- Job: hold a pressure-sensitive rubber safety strip round one end of a driverless vehicle.
- Datum: the vehicle's centre line at floor level. The strip's middle runs 43.5 mm up.
- Behind it stands a 3 mm steel wall from 22 to 68 mm up, which may be drilled and tapped. In plan it has a middle arc of R550 over ±32.3°, then on each side a 16 mm flat, a corner of R80 and a straight flank. The strip covers all of it and 28 mm of each flank.
- The strip's rubber foot is 21 mm high and 2 mm deep, on a neck 19.4 mm high and 2 mm deep. It must snap in without tools. Its back has a groove 8 mm high and 2.5 mm deep.
- The strip's lead passes the wall through a 6 mm hole, 85 mm to the left of the centre line.
- A bump presses it against the wall with up to 6.7 J (787 kg at 0.13 m/s). Hands and pallets tug at it.
- 600 a year.

The same section runs round the whole end, so an extruded profile suits it. The section is a C, 25 mm high and 6 deep with 2 mm walls. Inside it is 21 mm high, and lips of 0.8 mm hold the strip's foot.

The corner decides the alloy and its state. Most of the section's metal is in its back, so its centroid lies only 1.9 mm from the wall, and bending it to R80 stretches its outside by about 4.1/81.9 = 5.0%. I therefore bend 6063 in its softer T4 state and age it to T6 afterwards. In one piece, some 870 mm long, it has no joint for a pallet to catch.

The wall takes the bumps, so the fixings only have to resist tugging. Seven M3 button-head screws do that, one near each end and five along the front. Their heads are 1.7 mm high and disappear in the strip's 2.5 mm groove. The holes are drilled after bending, so they aren't pulled oval. Anodising protects the surface.

The model, in build123d:

```python
"""Bumper channel."""

import math
from build123d import *

BODY_L, BODY_W = 940, 690
END_R, CORNER_R, END_FLAT = 550, 80, 16  # each end: one wide arc, two short flats, two corners
END_CENTRE = BODY_L / 2 - END_R
END_ANGLE = math.degrees(math.asin((BODY_W / 2 - CORNER_R) / math.hypot(END_R - CORNER_R, END_FLAT)) - math.atan2(END_FLAT, END_R - CORNER_R))
CORNER_X = END_CENTRE + (END_R - CORNER_R) * math.cos(math.radians(END_ANGLE)) - END_FLAT * math.sin(math.radians(END_ANGLE))
BUMPER_START = 280
BUMPER_Z = 43.5
BUMPER_H = 25
CHANNEL_DEPTH = 6
CHANNEL_T = 2
BUMPER_LEAD_Y, BUMPER_LEAD_HOLE = 85, 6
CLEAR = {3: 3.4, 4: 4.5, 5: 5.5, 6: 6.6, 8: 9, 10: 11}
SIDES = (1, -1)
UP = (0, 0, 1)
AHEAD = (1, 0, 0)
BEHIND = (-1, 0, 0)
LEFT = (0, 1, 0)
RIGHT = (0, -1, 0)


def polar(r, angle, centre=(0, 0)):
    return (centre[0] + r * math.cos(math.radians(angle)), centre[1] + r * math.sin(math.radians(angle)))


def at(x, y, z, up=UP, along=None):
    """A place whose own Z points along `up`."""
    return Location(Plane((x, y, z), x_dir=along or (LEFT if abs(up[0]) > 0.9 else AHEAD), z_dir=up))


def on_end(y, z, inset=0):
    """On the wide arc of the front end; its own Z points outward."""
    angle = math.degrees(math.asin(y / END_R))
    return at(*polar(END_R - inset, angle, (END_CENTRE, 0)), z, (*polar(1, angle), 0), (*polar(1, angle + 90), 0))


def trace(path, left=0):
    """The edges of a path (start, heading, moves), shifted to its left. A move is a length, or (angle, radius)."""
    here, heading, moves = path
    edges = []
    for move in moves:
        start = polar(left, heading + 90, here)
        if isinstance(move, tuple):
            angle, radius = move
            side = math.copysign(90, angle)
            centre = polar(radius, heading + side, here)
            middle = polar(left, heading + angle / 2 + 90, polar(radius, heading + angle / 2 - side, centre))
            heading += angle
            here = polar(radius, heading - side, centre)
            edges.append(Edge.make_three_point_arc(start, middle, polar(left, heading + 90, here)))
        else:
            here = polar(move, heading, here)
            edges.append(Edge.make_line(start, polar(left, heading + 90, here)))
    return edges


def facing_up(wire):
    face = Face(wire)
    return face if face.normal_at().Z > 0 else -face


def end_path(x):
    """Round the front end, from x on the right side to x on the left."""
    corner = (90 - END_ANGLE, CORNER_R)
    return (x, -BODY_W / 2), 0, [CORNER_X - x, corner, END_FLAT, (2 * END_ANGLE, END_R), END_FLAT, corner, CORNER_X - x]


def outline(points, radius=0):
    with BuildSketch() as sketch:
        add(facing_up(Wire.make_polygon(points)))
        if radius:
            fillet(sketch.vertices(), radius)
    return sketch.sketch


def holes_at(places, d, depth):
    """Short holes along each place's own Z, to `depth` on both sides of it."""
    with Locations(*places):
        Cylinder(d / 2, 2 * depth, mode=Mode.SUBTRACT)


def bumper_holes(inset=0):
    return [at((BUMPER_START + CORNER_X) / 2, s * (BODY_W / 2 - inset), BUMPER_Z, (0, s, 0)) for s in SIDES] + [on_end(y, BUMPER_Z, inset)
            for y in (-270, -115, 0, 115, 270)]


def channel_section():
    """X outward from the wall, Y up; the lips keep the rubber in."""
    h, t, d = BUMPER_H / 2, CHANNEL_T, CHANNEL_DEPTH
    half = [(0, h), (d, h), (d, h - t - 0.8), (d - t, h - t - 0.8), (d - t, h - t), (t, h - t)]
    return [(x, -y) for x, y in reversed(half)] + half


def along_bumper(section):
    start = Plane((BUMPER_START, -BODY_W / 2, BUMPER_Z), x_dir=RIGHT, z_dir=BEHIND)
    sweep(start * section, Pos(Z=BUMPER_Z) * Wire(trace(end_path(BUMPER_START))))


with BuildPart() as part:
    along_bumper(outline(channel_section()))
    holes_at(bumper_holes(), CLEAR[3], 4)
    holes_at([on_end(BUMPER_LEAD_Y, BUMPER_Z)], BUMPER_LEAD_HOLE, 4)

result = part.part
```
